A high-pressure liquid pump has two pistons on one shaft, each pushed by a cam. This is the cam for the front piston; its partner works half a turn later.

- Together the two must give an even flow: when one piston slows at the end of its delivery, the other takes over at the same rate.
- Stroke 6 mm. The follower is a hardened roller, 12 mm across and 7 mm wide. Its axis is 26 mm from the shaft's axis at mid-stroke.
- The roller's fork is 7.6 mm wide inside and reaches 8 mm past the roller's axis toward the shaft. The cam must keep the fork from twisting.
- Shaft: 12.01 mm, turning clockwise as seen from the cam's outer side. It has a flat that passes the roller 90° after the middle of delivery, centred 11 mm from the cam's mid-plane on the inner side.
- Load about 550 N on the roller and 1.1 N m, at up to 175 rpm.
- 800 a year.

A plain eccentric would let the summed flow rise and fall. This lobe delivers for 200° and fills in 160°. Over the 20° that both pistons share, one rate falls as evenly as the other rises. The lobe's radius runs from 17 to 23 mm.

Under 550 N, a 7 mm wide line contact with the roller sees about 0.8 GPa. Soft steel would pit, so the cam is 16MnCr5: turned, its lobe milled, then case-hardened, with the bore ground afterwards because hardening distorts it.

The lobe is 7 mm wide, which leaves 0.3 mm to each side of the fork, and its flanks guide the fork. The hub is 28 mm across. At the bottom of the stroke the fork's tips come to 15 mm from the axis, so they clear it by 1 mm. The 12.04 mm bore slides onto the shaft, and an M4 set screw in the hub bears on the flat.

The model, in build123d:

```python
"""Front cam."""

import math
from build123d import *

LEAD_IN = 0.5
THROW = 3
OVERLAP, CAM_R, CAM_W, CAM_BORE, CAM_HUB, CAM_HUB_Z, CAM_SCREW_Z = 20, 20, 7, 12.04, 28, -16, -11
ROLLER_D = 12
ROLLER_X = CAM_R + ROLLER_D / 2
RIGHT = (1, 0, 0)
BACK = (0, 1, 0)
UP = (0, 0, 1)
DOWN = (0, 0, -1)
CUT = Mode.SUBTRACT


def at(x=0, y=0, z=0, way=UP, turn=0):
    """A place whose own z points along way; on an upright face its own y points up."""
    across = Vector(UP).cross(Vector(way)) if abs(tuple(way)[2]) < 0.5 else Vector(RIGHT)
    return Plane((x, y, z), across, way).location * Rot(0, 0, turn)


def polar(r, angle, centre=(0, 0)):
    return centre[0] + r * math.cos(math.radians(angle)), centre[1] + r * math.sin(math.radians(angle))


def boss(d, z0, z1, points=((0, 0),), draft=0, mode=Mode.ADD):
    """Round bosses, d across at z0, that narrow toward z1 by the draft."""
    with Locations(*[at(x, y, (z0 + z1) / 2, UP if z1 > z0 else DOWN) for x, y in points]):
        if draft:
            Cone(d / 2, d / 2 - abs(z1 - z0) * math.tan(math.radians(draft)), abs(z1 - z0), mode=mode)
        else:
            Cylinder(d / 2, abs(z1 - z0), mode=mode)


def holes(d, z0, z1, points=((0, 0),), draft=0):
    boss(d, z0, z1, points, draft, CUT)


def cross_holes(d, depth, *mouths):
    """Holes sunk from places whose z points out of the piece."""
    with Locations(*mouths):
        Cylinder(d / 2, depth, align=(Align.CENTER, Align.CENTER, Align.MAX), mode=CUT)


def lead_in(d, *mouths):
    with Locations(*mouths):
        Cone(d / 2, d / 2 + LEAD_IN, LEAD_IN, align=(Align.CENTER, Align.CENTER, Align.MAX), mode=CUT)


def pad(sketch, z0, z1, draft=0, on=Plane.XY, mode=Mode.ADD):
    """A sketch drawn at z0 and extruded to z1, narrowing by the draft."""
    plane = on.offset(z0)
    faces = [f if f.normal_at().dot(plane.z_dir) * (z1 - z0) > 0 else -f for f in (plane * sketch).faces()]
    extrude(faces, amount=abs(z1 - z0), taper=draft, mode=mode)


def outline(points, r=0):
    clockwise = sum(a[0] * b[1] - a[1] * b[0] for a, b in zip(points, [*points[1:], points[0]])) < 0
    with BuildSketch(mode=Mode.PRIVATE) as sketch:
        Polygon(*(points[::-1] if clockwise else points), align=None)
        if r:
            fillet(sketch.vertices(), r)
    return sketch.sketch


def turned(*points, mode=Mode.ADD):
    """A half section of (diameter, z) corners, revolved about z."""
    revolve((Plane.XZ * outline([(d / 2, z) for d, z in points])).faces(), Axis.Z, mode=mode)


def stroke(angle):
    """How far a piston stands out from mid-stroke, at this angle after it starts to deliver."""
    angle, end, rate = angle % 360, 180 + OVERLAP, 2 * THROW / 180
    if angle > end:
        return THROW * math.cos(math.pi * (angle - end) / (360 - end))
    starting, stopping = min(angle, OVERLAP), max(angle - 180, 0)
    return rate * (angle - starting + (starting ** 2 - stopping ** 2) / 2 / OVERLAP) - THROW


def cam_point(angle):
    """Where the roller touches the cam; along x the piston is halfway through its delivery."""
    centre, before, after = (Vector(polar(ROLLER_X + stroke(a + 90 + OVERLAP / 2), a)) for a in (angle, angle - 0.5, angle + 0.5))
    return centre + (after - before).normalized().rotate(Axis.Z, 90) * ROLLER_D / 2


with BuildSketch() as lobe:
    with BuildLine():
        Spline(*map(cam_point, range(0, 360, 5)), periodic=True)
    make_face()
with BuildPart() as cam:
    pad(lobe.sketch, -CAM_W / 2, CAM_W / 2)
    turned((0, CAM_HUB_Z), (CAM_HUB - 1, CAM_HUB_Z), (CAM_HUB, CAM_HUB_Z + 0.5), (CAM_HUB, -CAM_W / 2 - 0.4), (CAM_HUB + 0.8, -CAM_W / 2), (0, -CAM_W / 2))
    holes(CAM_BORE, CAM_HUB_Z, CAM_W / 2)
    lead_in(CAM_BORE, at(z=CAM_W / 2), at(z=CAM_HUB_Z, way=DOWN))
    cross_holes(4, CAM_HUB / 2, at(0, CAM_HUB / 2, CAM_SCREW_Z, BACK))

result = cam.part
```
